Inside a surge-protection plug this part carries a 34 × 34 × 4 disc and its thermal disconnector, keeping them apart. From the plug's underside and centre: the cap's inside is 38 × 15.8, with windows 3.4 × 2.2 at x ±16.9, z 4.2 in both flanks and ribs that bear at z 37.9. The disc is centred at z 19.5, y 0.2 to 4.2, between 0.8 electrodes; the front one has a boss, 7.4 square at its root, at x −3, z 27, reaching y −1.8. Blade necks 5 wide leave at x −12.5, y 4.6 and x 12.5, y −2.2, the front blade having 2.2 holes at x ±11.8, z 7.8. A slide (x 2 to 15.9, z 19 to 36.7), whose arm at x −1.8 to 3.35 carries a flag over the frame's top from z 38, is drawn back 0.5 while the joint is soldered, and travels 12.5 towards −x when it melts, driven by a 3.6 diameter spring with 4.5 N at y −4.65, z 33.85; a key's 3.2 × 3 stub enters at x ±3, y −4.8. The joint on the boss melts at 138 °C; 400,000 a year.

Disc and disconnector share the plug's thickness, so the frame is a 1.2 mm web with a pocket on each side. The mould parts at the web's front face, and ribs and pockets lie along the pull. Only the two key holes run across it, and a side core forms them from below.

Near a joint that melts at 138 °C the plastic must keep its shape, and its studs must be formed by heat. PBT with 30% glass does both, in a V-0 grade.

The back pocket is 34.7 mm square, which leaves room for resin round the disc. An 8 mm window lets the boss through to the front. There, two studs, moulded 3.5 mm long and tapering from 2.0 to 1.9 mm, pass through the blade's 2.2 mm holes and are staked to 3.4 mm heads; the program draws them staked. A rail under the slide's shutter guides it, and the frame's end wall seats the spring.

The floor is notched 5.2 mm wide for each blade neck and has a key hole at both x 3 and −3, so one frame serves either coding. Four ramped barbs hold the cap; they are eased by 0.2 mm towards its stiff corners.

CAD program (CadQuery, mm):

```python
"""Plug frame. The plug's floor, and a web with the varistor behind it and the disconnector in front"""

import cadquery as cq

DRAFT = 0.5
PLAY = 0.2
RIB = 1.2
BARB_EASE = 0.2  # a barb's crest falls toward a corner, where the wall that rides over it is stiff
BLADE_X = 12.5
BLADE_T = 0.8
NECK_W = 5
CAP_L = 40
CAP_W = 17.8
CAP_H = 43
CAP_WALL = 1
CAP_SNAP_X = 16.9
CAP_SNAP_Z = 4.2
CAP_SNAP_H = 2.2
FRAME_L = 36.9
FRAME_W = 14.7
FRAME_H = 37.9
FLOOR_Z = (0.1, 2.1)
VARISTOR = 34
VARISTOR_R = 5
DISC_T = 4
DISC_Z = 19.5
BACK_Y = 4.6
DISC_Y = BACK_Y - BLADE_T / 2 - DISC_T
WEB_Y = DISC_Y - BLADE_T - RIB
POCKET = VARISTOR + 0.7
STUDS = [(-11.8, 7.8), (11.8, 7.8)]
STUD_D = 2.2
STUD_HEAD = (3.4, 0.8)
JOINT_X = -3
JOINT_Z = 27
BOSS = 5
STRIP_W = 10
COCK = 0.5
PATCH_X = -14.3
SLIDE_X, SHUTTER_Z, BARREL_Z = (JOINT_X + STRIP_W / 2, 15.9), 19, (31, 36.7)
TRIP_SPRING_D = 3.6
TRIP_SPRING_L = 14
TRIP_Y = -4.65
TRIP_SPRING_Z = sum(BARREL_Z) / 2
TRIP_SEAT = POCKET / 2 - TRIP_SPRING_L
CODE_X = (3, 3, 3, -3)
CODE_Y = -4.8
CODE_T = 3
CODE_STUB = 3.2


def span(middle, size):
    return middle - size / 2, middle + size / 2


def block(way, x, y, z, r=0, taper=DRAFT):
    """A rib or pocket. Along `way` it narrows from the first limit to the second."""
    plane, u, v, (root, tip) = {"y": ("ZX", z, x, y), "z": ("XY", x, y, z)}[way]
    outline = cq.Sketch().rect(abs(u[1] - u[0]), abs(v[1] - v[0]))
    if r:
        outline = outline.vertices().fillet(r)
    return (
        cq.Workplane(plane)
        .workplane(offset=root)
        .center(sum(u) / 2, sum(v) / 2)
        .placeSketch(outline)
        .extrude(tip - root, taper=taper)
    )


def barb(width, reach, height, corner):
    """A snap barb that stands out along +x: flat below, ramped above, and eased toward a corner at +y (1) or -y (-1)."""
    wedge = (
        cq.Workplane("XZ")
        .polyline([(-0.4, 0), (reach, 0), (reach, 0.5), (-0.4, height)])
        .close()
        .extrude(width / 2, both=True)
    )
    side = corner * width / 2
    plan = (
        cq.Workplane("XY")
        .polyline([(-0.4, -side), (reach, -side), (reach - BARB_EASE, side), (-0.4, side)])
        .close()
        .extrude(height)
    )
    return wedge.intersect(plan)


front = -FRAME_W / 2
frame = cq.Workplane("XY")
for s, bottom, blade in ((-1, WEB_Y, WEB_Y), (1, WEB_Y + RIB, DISC_Y + DISC_T)):
    face = s * FRAME_W / 2
    frame = frame.union(block("y", span(0, FRAME_L), (WEB_Y, face), (FLOOR_Z[0], FRAME_H)))
    for k in (-1, 1):
        frame = frame.union(
            barb(2, 1, CAP_SNAP_H - PLAY, corner=-s * k)
            .rotate((0, 0, 0), (0, 0, 1), s * 90)
            .translate((k * CAP_SNAP_X, face, CAP_SNAP_Z - CAP_SNAP_H / 2 + PLAY))
        )
    frame = frame.cut(block("y", span(0, POCKET), (s * CAP_W / 2, bottom), span(DISC_Z, POCKET), r=VARISTOR_R))
    frame = frame.cut(block("y", span(0, 31), (face, bottom), (FLOOR_Z[1] - 0.2, 10)))
    frame = frame.union(
        block("y", span(0, CAP_L - 2 * CAP_WALL - 0.3), (WEB_Y, s * (CAP_W / 2 - CAP_WALL - 0.15)), FLOOR_Z)
    )
    # notch for the blade's neck
    frame = frame.cut(block("y", span(-s * BLADE_X, NECK_W + PLAY), (s * CAP_W / 2, blade), (-1, 3)))

# the slide's room, a gap for its arm, a rail under its shutter, and the spring's seat
frame = (
    frame.cut(block("y", span(0, POCKET), (front, WEB_Y), (DISC_Z, DISC_Z + POCKET / 2)))
    .cut(block("y", (PATCH_X, TRIP_SEAT + COCK + PLAY), (front, WEB_Y), (DISC_Z, CAP_H)))
    .union(block("y", (SLIDE_X[0] + 0.6, POCKET / 2 + 0.5), (WEB_Y, WEB_Y - 2), span(SHUTTER_Z - 0.7, RIB)))
    .union(block("y", (SLIDE_X[1] + COCK, POCKET / 2 + 0.5), (WEB_Y, front), (BARREL_Z[0] - PLAY, FRAME_H - 0.5)))
    .cut(
        block(
            "y",
            (SLIDE_X[1], POCKET / 2 + 0.05),
            (front, TRIP_Y + 2),
            span(TRIP_SPRING_Z, TRIP_SPRING_D + 2 * PLAY),
        )
    )
)

# window for the lug's boss, and coding holes
frame = frame.cut(block("y", span(JOINT_X, BOSS + 3), (WEB_Y + RIB, WEB_Y), span(JOINT_Z, BOSS + 3)))
for x in CODE_X[2:]:
    frame = frame.cut(
        block("z", span(x, CODE_STUB + PLAY), span(CODE_Y, CODE_T + PLAY), (0, FLOOR_Z[1]), taper=0)
    )

# two studs, heat-staked over the front blade
studs = cq.Workplane("XZ", origin=(0, WEB_Y, 0)).pushPoints(STUDS).circle(STUD_D / 2).extrude(BLADE_T)
heads = (
    cq.Workplane("XZ", origin=(0, WEB_Y - BLADE_T, 0))
    .pushPoints(STUDS)
    .circle(STUD_HEAD[0] / 2)
    .extrude(STUD_HEAD[1])
)
frame = frame.union(studs).union(heads)

result = frame
```
